- Job: return eight push keys on a toy's chest and close a contact on the circuit board under each.
- Datum: the board's front face; x and z in its plane.
- Keys at (±7.7, 21), (±17.6, 12.7), (±17.6, 0.8), (0, 10.6) and (0, 1). Each has a stem 2.6 mm across, whose end rests 3.8 mm in front of the board and moves in by 0.8 mm.
- At each key a bought conductive pill, 3 mm across and 0.5 mm thick, must bridge two pads on the board.
- Three bosses, 4.4 mm across, reach the board at (0, 25.3) and (±10.6, −4.6).
- The board spans x = ±23 and ends at z = 29. A sensor hood begins below z = −10.
- A child's finger should need 1 to 2 N.
- 60,000 sets a year.

Eight separate springs would mean eight small pieces to place by hand. One pressed silicone sheet does the work of all of them and carries the pills, which lie in the mould as it is pressed.

The sheet is 1 mm thick and lies on the board. Holes of 4.5 mm over the three bosses locate it. At each key a cone rises to a flat top, 4.6 mm across and 3.8 mm from the board, where the stem rests. The cone's wall is only 0.6 to 0.7 mm thick, so it gives way while the top stays stiff.

Inside, a post 3 mm across carries the pill 0.8 mm off the pads, which is the key's travel. A ring-shaped hollow round the post leaves the cone free to fold.

Grooves 2 mm wide and 0.3 mm deep in the sheet's underside let the air out from under the cones. Without them the board shuts in about 53 mm³ at each key, and a full press squeezes that by some 19 mm³: the pressure rises by about 0.56 bar, which on 24 mm² adds 1.3 N to the finger's force, or the air leaks out and the key comes back late. Three grooves run down through two hollows each to the lower edge, and two run up from the top keys to the upper edge. The longest way out has 8.3 mm of groove. A full press in 0.1 s sends 190 mm³/s through it, which takes 12 × 0.000018 Pa s × 8.3 mm × 190 mm³/s / (2 mm × (0.3 mm)³) = 6 Pa, far too little for a finger to feel.

The lower edge stops at z = −8.2, clear of the hood. The force depends on the silicone's hardness and is to be tested.

The model, in CadQuery:

```python
"""Key mat. From the key board's face.."""

import cadquery as cq

WALL = 1.8
BOSS = 4.6
PANEL_Y = -28.6
KEY_TRAVEL = 0.8
ROUND_KEYS = [(s * x, z) for x, z in ((7.7, 21), (17.6, 12.7), (17.6, 0.8)) for s in (1, -1)]
MIC_KEY_AT = (0, 10.6)
STORY_KEY_AT = (0, 1)
KEYS = [*ROUND_KEYS, MIC_KEY_AT, STORY_KEY_AT]
PILL_D, PILL_T = 3, 0.5  # of conductive rubber
KEY_BOARD_Y, KEY_BOARD_HOLES = -22, ((0, 25.3), (10.6, -4.6), (-10.6, -4.6))
GROOVE_W, GROOVE_DEPTH = 2, 0.3  # they let the air out from under the cones


def turned(profile):
    """A solid of revolution about the y axis; the profile's points are radius and level."""
    return cq.Workplane("XY").polyline(profile).close().revolve(360, (0, 0, 0), (0, 1, 0))


high = KEY_BOARD_Y - (PANEL_Y + WALL + 1)
mat = (
    cq.Workplane("XZ")
    .polyline([(-14, -8.2), (14, -8.2), (22.4, -3), (22.4, 17), (12, 28.6), (-12, 28.6), (-22.4, 17), (-22.4, -3)])
    .close()
    .extrude(1)
    .edges("|Y")
    .fillet(2)
)

key = turned([(0, -0.5), (4.2, -0.5), (4.2, -1), (2.4, -2.7), (2.3, -high), (0, -high)])
post_end = -KEY_TRAVEL - PILL_T  # the post inside carries the pill
hollow = turned([(0, 0), (3.5, 0), (3.4, -0.9), (2.05, -2.1), (PILL_D / 2 + 0.05, -2.1), (PILL_D / 2, post_end), (0, post_end)])
for x, z in KEYS:
    mat = mat.union(key.translate((x, 0, z))).cut(hollow.translate((x, 0, z)))

mat = mat.cut(cq.Workplane("XZ").pushPoints(KEY_BOARD_HOLES).circle((BOSS - 0.1) / 2).extrude(1))

for (x, z), beyond in zip((*ROUND_KEYS[:4], MIC_KEY_AT), (30, 30, -10, -10, -10)):  # air grooves; those that run down pass a second key
    groove = cq.Workplane("XZ").center(x, (z + beyond) / 2).rect(GROOVE_W, abs(beyond - z)).extrude(GROOVE_DEPTH)
    mat = mat.cut(groove)

result = mat
```
